Once a turn, this cam pushes a plunger 7 mm along its own axis, holds it there unpowered and lets it return. Measured forward from a 6 mm thrust shim, the 3 mm drive shaft (2.5 mm over its flat) ends at 8.2 mm, the housing's 12.3 mm bore has a 13.6 mm groove from 4.5 to 6.1 mm, the plunger's greased nylon shoe, centred above the axis and 80 degrees wide between radii 3.6 and 5.9 mm, rests at 8.9 mm and will be cut to match the rise, and its piston stands at 16.3 mm. A switch button at 0.7 mm, 1.5 mm to one side, has its free tip 2.8 mm below the axis, changes over after 0.8 ± 0.2 mm, bottoms at 2.1 mm and must stay pressed from full lift until home. Seen from the plunger, the shaft turns anticlockwise and the button is on the left. The load is 15.3 N from 60 N mm of torque, or 60 N in a jam; 50,000 a year.

Torque is the tight budget, so the rise gets more than half the turn: 190 degrees for 7 mm. That is 2.1 N mm per newton before friction and an estimated 3.7 greased, or 57 N mm of the 60. The fall takes 36 degrees, since nothing is lifted there, and flat dwells fill the rest.

Acetal runs well on nylon and moulds accurately. The mould opens along the axis and parts behind the flange, which keeps flash off the track. The gate sits on a flat sunk 0.5 mm into the flange.

The D bore is blind, and its floor stops on the shaft's end, which sets the cam's position. Only the last 1.2 mm is tight, by 0.05 mm, so it pushes on easily. The 13.1 mm flange runs in the housing's groove and keeps the cam on.

Behind it, a lobe of 4.55 mm radius presses the button 1.5 mm: 0.7 mm past change-over and 0.6 mm short of the bottom.

The model, in CadQuery:

```python
"""Cam. A flanged drum whose end face lifts the plunger once a turn, behind it the lobe for the switch.
Z runs forward along the axis, with the thrust shim's front face at -23.3; Y points up, to the shoe. The cam is drawn at home."""

import math
import cadquery as cq

STROKE = 7
EDGE = 0.4
PLAY = 0.1  # added to the shoe's radii in the track's two hollow corners
GATE_SINK = 0.5  # the gates of cam and plunger lie so far below the faces that run, and their stubs with them
LEAD_IN = 0.3
SHAFT_D = 3
SHAFT_FLAT = 2.5
SHAFT_L = 10
MOTOR_X, BULKHEAD_T = -25.1, 1.1
MOTOR_GAP = 0.2
BULKHEAD_FRONT = MOTOR_X + MOTOR_GAP + BULKHEAD_T
SHIM_T = 0.5
CAM_R, TRACK_R, HUB_R, CAM_WEB, CAM_DRAFT = 6, 3.8, 2.6, 1.6, 0.6
CAM_REAR, SHAFT_END = BULKHEAD_FRONT + SHIM_T, MOTOR_X + SHAFT_L
DRUM_REAR, TRACK_LOW, HUB_END = -18.5, -14.4, SHAFT_END + 1
RIM_R = 6.55
RIM_T = 1.1
RISE_START, RISE, FALL, LOW_DWELL = 32, 190, 36, 45  # degrees of the cam, from home; the rest of the turn is the top dwell
KNEE_R, CREST_R = 4, 2.5  # where the track meets its top dwell, and where it leaves it
SHOE_HEEL = -30
SHOE_KNEE = -4
HEEL_R = 2
SHOE_KNEE_R = 3
LOBE_LOW_R, LOBE_R, LOBE_FROM, LOBE_TO, LOBE_RAMP, LOBE_CORNER = 2.7, 4.55, -85, 0, 44, 1.5
PRESS, GRIP_L = 0.05, 1.2  # the D bore slips on the shaft and is tight only over its last length: 25 N seats it, and the flat carries the torque


def polar(r, degrees):
    return r * math.cos(math.radians(degrees)), r * math.sin(math.radians(degrees))


def rounded_polyline(points, radii):
    """The edges of an open polyline, with one radius for each of its inner corners."""
    points = [cq.Vector(*p) for p in points]
    edges, last = [], points[0]
    for before, corner, after, radius in zip(points, points[1:], points[2:], radii):
        u, v = (before - corner).normalized(), (after - corner).normalized()
        half = u.getAngle(v) / 2
        start = corner + u * (radius / math.tan(half))
        end = corner + v * (radius / math.tan(half))
        middle = corner + (u + v).normalized() * (radius / math.sin(half) - radius)
        edges += [cq.Edge.makeLine(last, start), cq.Edge.makeThreePointArc(start, middle, end)]
        last = end
    return edges + [cq.Edge.makeLine(last, points[-1])]


def face_cam(corners, radii, way):
    """What is cut away, toward way along Z, to leave a cam face. Its corners are (degrees clockwise from +Y as seen from the plunger, lift), rounded on the track's middle circle.
    Every line across the face is a radius, so that track and shoe touch over their whole width."""
    middle, count = (CAM_R + TRACK_R) / 2, 16
    unrolled = rounded_polyline([(math.radians(angle) * middle, TRACK_LOW + lift) for angle, lift in corners], radii)
    cutters = []
    for edge in unrolled:
        points = [edge.positionAt(k / count) for k in range(count + 1)]
        rails = [
            cq.Edge.makeSpline(
                [cq.Vector(*polar(r, 90 - math.degrees(p.x / middle)), p.y) for p in points],
                parameters=list(range(count + 1)),
            )
            for r in (HUB_R + 0.5, CAM_R + 1)
        ]
        cutters.append(cq.Solid.extrudeLinear(cq.Face.makeRuledSurface(*rails), cq.Vector(0, 0, way * 2 * STROKE)))
    return cutters


def cam_bore():
    """The blind bore for the 3 mm D shaft; its floor stops on the shaft's end and sets the cam's place."""
    lead_in = cq.Solid.makeCone(SHAFT_D / 2 + LEAD_IN, SHAFT_D / 2 - 2 * LEAD_IN, 3 * LEAD_IN, cq.Vector(0, 0, CAM_REAR))
    bore = cq.Workplane(obj=lead_in)
    for play, end in ((PRESS, SHAFT_END - GRIP_L), (-PRESS, SHAFT_END)):
        r, flat = (SHAFT_D + play) / 2, SHAFT_FLAT - SHAFT_D / 2 + play / 2
        half = math.sqrt(r**2 - flat**2)
        bore = bore.union(
            cq.Workplane("XY", origin=(0, 0, CAM_REAR))
            .moveTo(-half, flat)
            .threePointArc((0, -r), (half, flat))
            .close()
            .extrude(end - CAM_REAR)
        )
    return bore


def switch_lobe():
    """The lobe that works the switch, drafted toward the rear."""
    start, end = LOBE_FROM - LOBE_RAMP, LOBE_TO + LOBE_RAMP
    outline = (
        cq.Workplane("XY", origin=(0, 0, DRUM_REAR))
        .moveTo(*polar(LOBE_R, LOBE_FROM))
        .threePointArc(polar(LOBE_R, (LOBE_FROM + LOBE_TO) / 2), polar(LOBE_R, LOBE_TO))
        .lineTo(*polar(LOBE_LOW_R, end))
        .threePointArc(polar(LOBE_LOW_R, (end + 360 + start) / 2), polar(LOBE_LOW_R, start))
        .close()
        .val()
    )
    tips = [v for v in outline.Vertices() if math.hypot(v.X, v.Y) > (LOBE_LOW_R + LOBE_R) / 2]
    outline = outline.fillet2D(LOBE_CORNER, tips)
    length = DRUM_REAR - CAM_REAR
    rear = outline.offset2D(-lean * length, "intersection")[0].moved(cq.Location(cq.Vector(0, 0, -length)))
    return cq.Solid.makeLoft([outline, rear], True)


top, lean = TRACK_LOW + STROKE + LEAD_IN, math.tan(math.radians(CAM_DRAFT))
rise_foot, fall_foot = RISE_START + SHOE_KNEE, 360 + RISE_START - LOW_DWELL + SHOE_HEEL
track = [(0, 0), (rise_foot, 0), (rise_foot + RISE, STROKE), (fall_foot - FALL, STROKE), (fall_foot, 0), (360, 0)]
rim, floor = DRUM_REAR + RIM_T, DRUM_REAR + CAM_WEB
section = [
    (0, DRUM_REAR), (RIM_R, DRUM_REAR), (RIM_R - lean * RIM_T, rim), (CAM_R, rim), (CAM_R - lean * (top - rim), top), (TRACK_R, top),
    (TRACK_R - lean * (top - floor), floor), (HUB_R, floor), (HUB_R - lean * (HUB_END - floor), HUB_END), (0, HUB_END),
]
cam = (
    cq.Workplane("XZ")
    .polyline(section)
    .close()
    .revolve(360, (0, 0), (0, 1))
    .edges()
    .filter(lambda e: abs(e.Center().z - floor) < 0.01)
    .fillet(EDGE)
)
cam = cam.cut(
    cq.Workplane("XY")
    .box(2 * RIM_R, 2 * GATE_SINK, RIM_T, centered=(True, False, False))
    .translate((0, -RIM_R - GATE_SINK, DRUM_REAR))
)  # flat for the gate
for cutter in face_cam(track, [SHOE_KNEE_R + PLAY, KNEE_R, CREST_R, HEEL_R + PLAY], 1):
    cam = cam.cut(cutter)
cam = cam.union(switch_lobe()).cut(cam_bore())

result = cam
```
